The robot's turret is turned by a servo motor through one gear pair and, after it, a 34.86:1 reducer, and this is the gear on the motor. Datum: the shoulder of the motor shaft, lengths toward the shaft's end.

The shaft is 28 mm thick and ends at 49 mm, with an M8 thread in its end and a DIN 6885 key 8 mm wide that stands 3 mm proud. A washer 36 mm across will clamp the gear against the shoulder. The wheel has 103 teeth of module 2.5 at 20°, lying from 29 to 49 mm, on a centre distance of 165 mm.

Peak torque is 50 N m, reversing, at up to 3,600 rpm in oil. The play at the teeth should be about 0.1 mm, because it shows at the tool. Our shop hobs teeth but cannot grind them. 1,500 a year.

The wheel and the 165 mm leave 29 teeth for the pinion, 77.5 mm across the tips. At peak its teeth carry 50 / 0.03625 = 1,380 N. I estimate 560 MPa on the flanks, which tempered 42CrMo4 should bear, though a run at peak load must prove it. So the teeth stay unhardened and are finish-hobbed after the bore is ground, each 0.05 mm thin.

The gear is 50 mm long, 1 mm longer than its seat on the shaft, so the washer presses on the gear and not on the shaft's end. The teeth take the last 23 mm. They overlap the wheel's 20 mm at both ends, which forgives small errors in height.

The rest is a plain hub 46 mm across. Over the keyway it still has 5 mm of metal, and a full-width blank there would only add inertia.

The model, in build123d:

```python
"""Axis 1 pinion."""

import math
from collections import namedtuple
from build123d import *

Bolts = namedtuple("Bolts", "m length grip at standard fine", defaults=["ISO4762", 0])  # grip: what lies between head and thread; fine: the pitch, if not coarse
Gear = namedtuple("Gear", "module teeth width")
Motor = namedtuple("Motor", "name grams side length flange pilot shaft shaft_length key bolts end_screw")


def polar(radius, angle):
    return radius * math.cos(math.radians(angle)), radius * math.sin(math.radians(angle))


def circle_of(count, d, first=None):
    """Places on a bolt circle; they straddle the x axis unless the first angle is given."""
    return tuple(polar(d / 2, (180 / count if first is None else first) + 360 * k / count) for k in range(count))


LEAD_IN = 0.6
MIDDLE = ((0, 0),)
MOTOR_142 = Motor("AC servo motor 142 mm, 400 V 4.5 kW, 24 Nm at 20 A, to 5000 rpm, 24 V brake 40 Nm, resolver", 19000, 142, 235, 15, 130, 28, 54, (8, 3), Bolts(10, 30, 15, circle_of(4, 165)), 8)
MOTOR_130 = Motor("AC servo motor 130 mm, 400 V 2.5 kW, 12 Nm at 10 A, to 5000 rpm, 24 V brake 18 Nm, resolver", 12000, 130, 195, 12, 110, 24, 50, (8, 3), Bolts(8, 25, 12, circle_of(4, 145)), 8)
MOTOR_80 = Motor("AC servo motor 80 mm, 400 V 1 kW, 3.2 Nm at 2.7 A, to 5000 rpm, 24 V brake 4.5 Nm, resolver", 3500, 80, 135, 8, 70, 14, 35, (5, 2), Bolts(5, 16, 8, circle_of(4, 90)), 5)
MOTOR_60 = Motor("AC servo motor 60 mm, 400 V 600 W, 1.9 Nm at 1.9 A, to 6000 rpm, 24 V brake 2 Nm, resolver", 2100, 60, 145, 7, 50, 14, 30, (5, 2), Bolts(4, 12, 7, circle_of(4, 70)), 5)
MOTOR_80_SEALED = MOTOR_80._replace(name=f"{MOTOR_80.name}, IP67 sockets")
MOTORS = {1: MOTOR_142, 2: MOTOR_142, 3: MOTOR_130, 4: MOTOR_80_SEALED, 5: MOTOR_80, 6: MOTOR_60}
SHAFT_SHOULDER = 5
PINIONS = {1: Gear(2.5, 29, 23), 4: Gear(2, 29, 19)}
BACKLASH = 0.05  # off each gear: 0.05 mm at full reach. The teeth are finish-hobbed in tempered steel (560 MPa on the flanks at peak), not hardened and ground
PINION_HUB = {1: 46, 4: 28}


def turned(profile, on=Plane.XY, mode=Mode.ADD):
    """Revolves corners (radius, height) about the normal of a plane."""
    with BuildSketch(Plane(on.origin, on.x_dir, -on.y_dir)) as half:
        Polygon(*profile, align=None)
    revolve(half.sketch, Axis(on.origin, on.z_dir), mode=mode)


def ring(bore, d, low, high, on=Plane.XY, mode=Mode.ADD):
    turned([(bore / 2, low), (d / 2, low), (d / 2, high), (bore / 2, high)], on, mode)


def block(size, low, high, on=Plane.XY, at=MIDDLE, mode=Mode.ADD):
    """Extrudes a rectangle (width, height, corner radius) between two heights over a plane."""
    with BuildSketch(on.offset(low)) as outline:
        with Locations(*at):
            RectangleRounded(*size) if size[2] else Rectangle(*size[:2])
    extrude(outline.sketch, high - low, dir=on.z_dir, mode=mode)


def keyway_top(motor):
    return motor.shaft / 2 + motor.key[1] + 0.3


def keyway(motor, low, high):
    """DIN 6885 keyway in a hub, toward +x."""
    top = keyway_top(motor)
    block((top, motor.key[0], 0), low, high, at=[(top / 2, 0)], mode=Mode.SUBTRACT)


def toothed(gear, low, mode):
    """Extrudes a 20 degree involute spur gear with a tooth on +x; its tips stand a little over the blank."""
    pitch, angle = gear.module * gear.teeth / 2, math.radians(20)
    base, root, tip = pitch * math.cos(angle), pitch - 1.25 * gear.module, pitch + 1.1 * gear.module
    start = max(base, root)

    def half(r):
        roll = math.acos(min(base / r, 1))
        return math.degrees((math.pi * gear.module / 2 - BACKLASH) / (2 * pitch) + math.tan(angle) - angle - math.tan(roll) + roll)

    edges = []
    for k in range(gear.teeth):
        a, step = 360 * k / gear.teeth, 360 / gear.teeth
        for side in (-1, 1):
            edges.append(Edge.make_three_point_arc(*(polar(r, a + side * half(r)) for r in (start, (2 * start + tip) / 3, tip))))
            if start > root:
                edges.append(Edge.make_line(*(polar(r, a + side * half(r)) for r in (root, start))))
        edges.append(Edge.make_three_point_arc(*(polar(tip, a + side * half(tip)) for side in (-1, 0, 1))))
        edges.append(Edge.make_three_point_arc(*(polar(root, a + b) for b in (half(root), step / 2, step - half(root)))))
    extrude(Face(Wire(edges)).moved(Pos(0, 0, low)), gear.width, dir=(0, 0, 1), mode=mode)


def from_profile(profile):
    outside, inside = profile
    turned(outside + inside[::-1])


def cut_teeth(gear, low):
    """Leaves the teeth of a blank whose rim begins at the height low."""
    with BuildPart() as gaps:
        ring(gear.module * (gear.teeth - 4), gear.module * (gear.teeth + 4), low, low + gear.width)
        toothed(gear, low, Mode.SUBTRACT)
    add(gaps.part, mode=Mode.SUBTRACT)


def pinion_length(n):
    return MOTORS[n].shaft_length - SHAFT_SHOULDER + 1


def pinion_profile(n, stock=0):
    """From the washer's face up to the face on the motor shaft's shoulder."""
    gear, r, length = PINIONS[n], MOTORS[n].shaft / 2, pinion_length(n)
    tip, hub = gear.module * (gear.teeth + 2) / 2, PINION_HUB[n] / 2
    return ([(tip, 0), (tip, gear.width), (hub + 1, gear.width), (hub, gear.width + 1), (hub, length - LEAD_IN), (hub - LEAD_IN, length)],
            [(r + LEAD_IN, 0), (r - stock, LEAD_IN + stock), (r - stock, length - LEAD_IN - stock), (r + LEAD_IN, length)])


n = 1

with BuildPart() as gear:
    from_profile(pinion_profile(n))
    keyway(MOTORS[n], 0, pinion_length(n))
    cut_teeth(PINIONS[n], 0)

result = gear.part
```
